This bracket carries the moving link at a robot arm's shoulder and elbow, turning up to 110° either way about a servo. Measured from the servo's mid-plane, the driving horn's face is at 21 mm, with four M2 threads on a 16 mm circle, and on the other side a fixed bush offers a 7.6 mm shank between 20.5 and 22.9 mm; the case is 16 mm to each side of the axis and reaches far behind it. The link is a flat sheet 28 mm from the axis, 1.5 mm thick at the shoulder and 2 mm at the elbow, held by M3 × 6 screws on a 16 mm square from its own side; each servo gives 1.47 N·m, and 1,200 brackets are needed a year.

To bear on both sides of the servo, the bracket is a U with legs 42 mm apart inside. One leg is screwed to the horn, where 1.47 N·m puts 46 N on each of four screws. The other turns on the bush through an 8 mm hole, with 0.4 mm of clearance. Both legs have the same holes, so the bracket fits either way round.

Laser-cut 1.5 mm 5052-H32 with two bends is enough, black anodised. The legs are 26 mm wide and end in a radius about the axis.

The web's inner face is 26.5 mm from the axis. Screw ends come up to 3 mm further in, to 23.5 mm, and at full swing the case comes out to about 17 mm in front of them. Pressed-in M3 nuts take the link's screws, since loose ones would have to be held with a spanner behind the web. Their centres are 5 mm from the web's edges, where M3 nuts of this kind need 4.8 mm. This sets the bracket's width: at 25 mm they would have 4.5 mm, 0.3 mm too little, so the edges could bulge and the nuts hold less well. The legs also have a small window and two spare holes.

CAD program (CadQuery, mm):

```python
"""Short bracket. Spans a servo from horn to idler."""

import cadquery as cq

T = 1.5
M2_HOLE, M3_HOLE = 2.4, 3.4
CLINCH_HOLE = 4.2
GRID = 8  # pitch of every servo and bracket pattern
CENTRE_HOLE = 8
SQUARE = [(a * GRID, b * GRID) for a in (-1, 1) for b in (-1, 1)]
HORN_HOLES = [(GRID, 0), (0, GRID), (-GRID, 0), (0, -GRID)]
HORN_FACE = 21
SHORT_W, SHORT_REACH = 26, 28  # the clinch nuts need 4.8 from centre to edge
WINDOW, WINDOW_X = (5, 10), 19.5
LEG_HOLE_X, WEB_HOLE_Z = 14.5, 14.5


def u_block(web, tips, height, radius):
    """A block from x = tips to x = web, with its two bends rounded at the web."""
    return (
        cq.Workplane("XY")
        .box(web - tips, SHORT_W, height, centered=(False, True, True))
        .translate((tips, 0, 0))
        .edges(">X and |Y")
        .fillet(radius)
    )


def bracket_face(plane):
    """The centre hole and horn holes, drawn on the plane."""
    return plane.circle(CENTRE_HOLE / 2).pushPoints(HORN_HOLES).circle(M2_HOLE / 2)


tips = -SHORT_W / 2 - 1
bracket = u_block(SHORT_REACH, tips, 2 * (HORN_FACE + T), 2 * T).cut(
    u_block(SHORT_REACH - T, tips, 2 * HORN_FACE, T)
)

outline = (
    cq.Workplane("XY")
    .moveTo(0, -SHORT_W / 2)
    .lineTo(SHORT_REACH + T, -SHORT_W / 2)
    .lineTo(SHORT_REACH + T, SHORT_W / 2)
    .lineTo(0, SHORT_W / 2)
    .threePointArc((-SHORT_W / 2, 0), (0, -SHORT_W / 2))
    .close()
    .extrude(2 * HORN_FACE, both=True)
)
leg_holes = (
    bracket_face(cq.Workplane("XY"))
    .pushPoints([(LEG_HOLE_X, s * GRID) for s in (-1, 1)])
    .circle(M2_HOLE / 2)
    .extrude(2 * HORN_FACE, both=True)
)
window = (
    cq.Workplane("XY")
    .box(*WINDOW, 4 * HORN_FACE)
    .edges("|Z")
    .fillet(0.8)
    .translate((WINDOW_X, 0, 0))
)
web_holes = (
    bracket_face(cq.Workplane("YZ").workplane(offset=SHORT_REACH))
    .pushPoints(SQUARE)
    .circle(CLINCH_HOLE / 2)
    .pushPoints([(a * GRID, b * WEB_HOLE_Z) for a in (-1, 1) for b in (-1, 1)])
    .circle(M3_HOLE / 2)
    .extrude(-T)
)

result = bracket.intersect(outline).cut(leg_holes).cut(window).cut(web_holes)
```
